Stacked 56 high to about 20 mm, this sheet forms the stationary core of an outer-rotor torque motor; 28,000 are needed a year. It is bonded on a Ø75.9 sleeve with a round-bottomed groove, Ø10 and 0.65 deep, and 42 magnets turn round it on an inner diameter of 101.6 at up to 750 rpm. The 36 coils have twelve turns of 1.0 mm wire each, laid by a 2 mm needle over a 0.15 mm insulating coat, and the core passes 15 N m to the sleeve.

At 750 rpm, 21 pole pairs reverse the flux at 262 Hz, so the core is built from thin electrical steel, 0.35 mm, with an insulating coat between sheets. At 28,000 a year a progressive die pays for itself.

The outside is Ø100.8, which leaves an air gap of 0.4 to the magnets. There are 36 teeth, one a coil, each 3.4 wide. A tooth's flux splits two ways at its root, 1.7 to each side, so the 2 mm yoke is wide enough.

Shoes 6 wide hold the wire in and spread the flux at the gap. With the coat on, they leave a mouth of 2.3 for the 2 mm needle. Slot corners are rounded.

The bore is 76, with 0.05 a side for the bond. A round key, 0.6 high, fits the sleeve's groove, so it sets the angle and backs up the bond.

The model, in CadQuery:

```python
"""Lamination."""

from math import cos, radians, sin, sqrt
import cadquery as cq

TEETH = 36
TOOTH_ANGLE = 360 / TEETH
CORE_ID, YOKE_D, CORE_OD = 76, 80, 100.8
TOOTH_W, SHOE_W, SHOE_AT, SLOT_R = 3.4, 6, 49.2, 0.4  # the coated slot's mouth is 2.3 wide, for a needle of 2
SHEET_T = 0.35
KEY_D = 9.8
KEY_H = 0.6


def winding_slot(coat=0):
    """The slot between the tooth on x and the next one, narrowed by a coat."""
    floor, flank, shoe, lip = YOKE_D / 2 + coat, TOOTH_W / 2 + coat, SHOE_AT - coat, SHOE_W / 2 + coat
    side = [(sqrt(floor ** 2 - flank ** 2), flank), (shoe, flank), (shoe, lip), (CORE_OD / 2 + 1, lip)]
    a = radians(TOOTH_ANGLE)
    other = [(x * cos(a) + y * sin(a), x * sin(a) - y * cos(a)) for x, y in reversed(side)]
    slot = (
        cq.Workplane("XY")
        .moveTo(*other[-1])
        .threePointArc((floor * cos(a / 2), floor * sin(a / 2)), side[0])
        .polyline(side[1:] + other[:-1], includeCurrent=True)
        .close()
        .extrude(SHEET_T)
    )
    for corners, radius in (
        (side[:2] + other[2:], SLOT_R - coat),
        (side[2:] + other[:2], SLOT_R / 2 + coat),
    ):
        edges = [
            slot.edges("|Z").edges(cq.selectors.NearestToPointSelector((x, y, SHEET_T / 2))).val()
            for x, y in corners
        ]
        slot = slot.newObject(edges).fillet(radius)
    return slot


def core_bore():
    """The stack's bore with its key."""
    key = cq.Workplane("XY").center((CORE_ID + KEY_D) / 2 - KEY_H, 0).circle(KEY_D / 2).extrude(SHEET_T)
    return cq.Workplane("XY").circle(CORE_ID / 2).extrude(SHEET_T).cut(key)


slot, bore = winding_slot().val(), core_bore()
slots = cq.Workplane("XY").polarArray(0, 0, 360, TEETH).eachpoint(lambda loc: slot.moved(loc))

result = cq.Workplane("XY").circle(CORE_OD / 2).extrude(SHEET_T).cut(bore).cut(slots)
```
